Small one: the distance piece above a belt idler, 200 a year.

An M5 carriage bolt hangs down through a slot, 5.6 mm wide, in a 3 mm sheet. Your post goes on the bolt next, then the idler, then a nut. Take the underside of the sheet as datum: the idler's top face has to be 9 mm below it. The bolt's square neck, 5 mm across flats, stands 0.5 mm out of the slot. The idler's inner bearing ring is 8 mm in diameter and stands still; the pulley turns round it and has a bore of 13 mm, level with the ring.

The bolt clamps the stack with about 3 kN, and the belt pulls sideways with up to 150 N. The place is covered but damp.

A plain turned sleeve, 9 mm long, drilled and parted off from 6061 bar, which doesn't rust in the damp.

The outside diameter is squeezed from two sides. It must bridge the 5.6 mm slot, and it must not touch the pulley, which turns in the same plane with a 13 mm bore. At 12 mm it bears on about 2.2 mm of sheet on each side of the slot, and stays 0.5 mm clear of the pulley all round.

The bore is 5.2 mm. At the top I open it to 7.5 mm for a depth of 1.5 mm, because the square neck is 7.1 mm across its corners and would otherwise hold the post off the sheet.

The smallest contact is on the bearing ring: 29 mm² under 3 kN is about 103 MPa, well below the alloy's yield.

CAD program (OpenSCAD, mm):

```openscad
// Idler post. z = 0 is its lower end, on the idler's bearing ring; the underside of the sheet lies at z = 9.

$fn = 96;

RAIL_Z = 142;
PLATE_T = 5;
BEAM_T = 3;
BEAM_TOP = RAIL_Z - PLATE_T;
BELT_Z = 117.5;
IDLER_W = 15;
IDLER_POST_L = BEAM_TOP - BEAM_T - BELT_Z - IDLER_W / 2;
eps = 0.01;

// Washers, sleeves and inserts.
module make_ring(outside, bore, length) {
    difference() {
        cylinder(d = outside, h = length);
        translate([0, 0, -eps])
            cylinder(d = bore, h = length + 2 * eps);
    }
}

module post() {
    difference() {
        make_ring(12, 5.2, IDLER_POST_L);
        translate([0, 0, IDLER_POST_L - 1.5])
            cylinder(d = 7.5, h = 1.5 + eps);  // clears the bolt's neck
    }
}

post();
```
